- Drives the rack that raises and lowers a sprayer's lance at up to 2.0 m/s. The shaft turns at up to 428 rpm.
- Datum: the gearbox flange. Shaft 32 mm in diameter, with a collar face at 18 mm, its end at 53 mm, a 10 mm key and an M12 thread in the end.
- Rack: module 3, 20 degrees, pitch line 45 mm from the shaft's axis, lying 34.4 to 63 mm from the flange.
- A flat wall stands 63 mm from the flange and must not be touched.
- An end washer, 46 mm in diameter and 7.9 mm thick, must fit within that room.
- Torque: 75 Nm lifting, 239 Nm peak.
- Three shifts with automatic grease.
- Annual quantity: 60.

Speed sets the tooth count. At 428 rpm, 2.0 m/s needs a pitch radius of at least 44.6 mm; 30 teeth of module 3 give 45 mm, which also suits the rack's position.

The teeth run from 30 to 62 mm, so they cover 27.6 mm of the rack and stop 1 mm short of the wall. At peak torque the tooth force is 239/0.045 = 5.3 kN. With a form factor of 0.36, root stress is 5300/(27.6 x 3 x 0.36) = 178 MPa. Case-hardened 16MnCr5 carries that and resists wear over three shifts.

A 56 mm hub reaches back to the shaft's collar. At the outer end a 47 mm recess, 8 mm deep, takes the washer inside the teeth. Its floor lies at 54 mm, 1 mm beyond the shaft's end, so the screw clamps the pinion against the collar and not the washer against the shaft.

The blank is turned, its keyway broached and its teeth hobbed; hardening and grinding follow.

The model, in CadQuery:

```python
"""Plunge pinion."""

import math
import cadquery as cq

MODULE = 3
PLUNGE_TEETH = 30
BACKLASH = 0.1
TOOTH_PITCH = math.pi * MODULE
SHAFT = 32
COLLAR_END = 18
SHAFT_END = 53
HUB, TEETH_FROM, TEETH_TO, KEY_WIDTH, KEYWAY_TO = 56, 30, 62, 10, 19.3
WASHER_D = 46
WASHER_SEAT = SHAFT_END + 1


def gear_section(teeth):
    """Involute teeth of 20 degrees, one of them on +x."""
    pitch = MODULE * teeth / 2
    base, root, tip = pitch * math.cos(math.radians(20)), pitch - 1.25 * MODULE, pitch + MODULE
    involute = lambda r: math.tan(a := math.acos(min(base / r, 1))) - a
    half = lambda r: (TOOTH_PITCH / 2 - BACKLASH) / 2 / pitch + involute(pitch) - involute(r)
    at = lambda r, a: (r * math.cos(a), r * math.sin(a))
    radii, step = [base + (tip - base) * (k / 4) ** 1.5 for k in range(5)], 2 * math.pi / teeth
    gear = cq.Workplane("XY", origin=(0, 0, TEETH_FROM)).moveTo(*at(root, -half(base)))
    for a in (k * step for k in range(teeth)):
        gear = (
            gear.lineTo(*at(base, a - half(base)))
            .spline([at(r, a - half(r)) for r in radii[1:]], includeCurrent=True)
            .threePointArc(at(tip, a), at(tip, a + half(tip)))
            .spline([at(r, a + half(r)) for r in radii[-2::-1]], includeCurrent=True)
            .lineTo(*at(root, a + half(base)))
            .threePointArc(at(root, a + step / 2), at(root, a + step - half(base)))
        )
    return gear.close()


teeth = PLUNGE_TEETH

hub = cq.Workplane("XY", origin=(0, 0, COLLAR_END)).circle(HUB / 2).extrude(TEETH_FROM - COLLAR_END)
keyway = cq.Workplane("XY", origin=(0, 0, COLLAR_END)).box(
    KEYWAY_TO, KEY_WIDTH, WASHER_SEAT - COLLAR_END, centered=(False, True, False)
)

pinion = (
    gear_section(teeth)
    .extrude(TEETH_TO - TEETH_FROM)
    .union(hub)
    .faces(">Z")
    .workplane(origin=(0, 0, TEETH_TO))
    .cboreHole(SHAFT, WASHER_D + 1, TEETH_TO - WASHER_SEAT)
    .faces("<Z")
    .edges(cq.selectors.RadiusNthSelector(0))
    .chamfer(1)
    .cut(keyway)
)

result = pinion
```
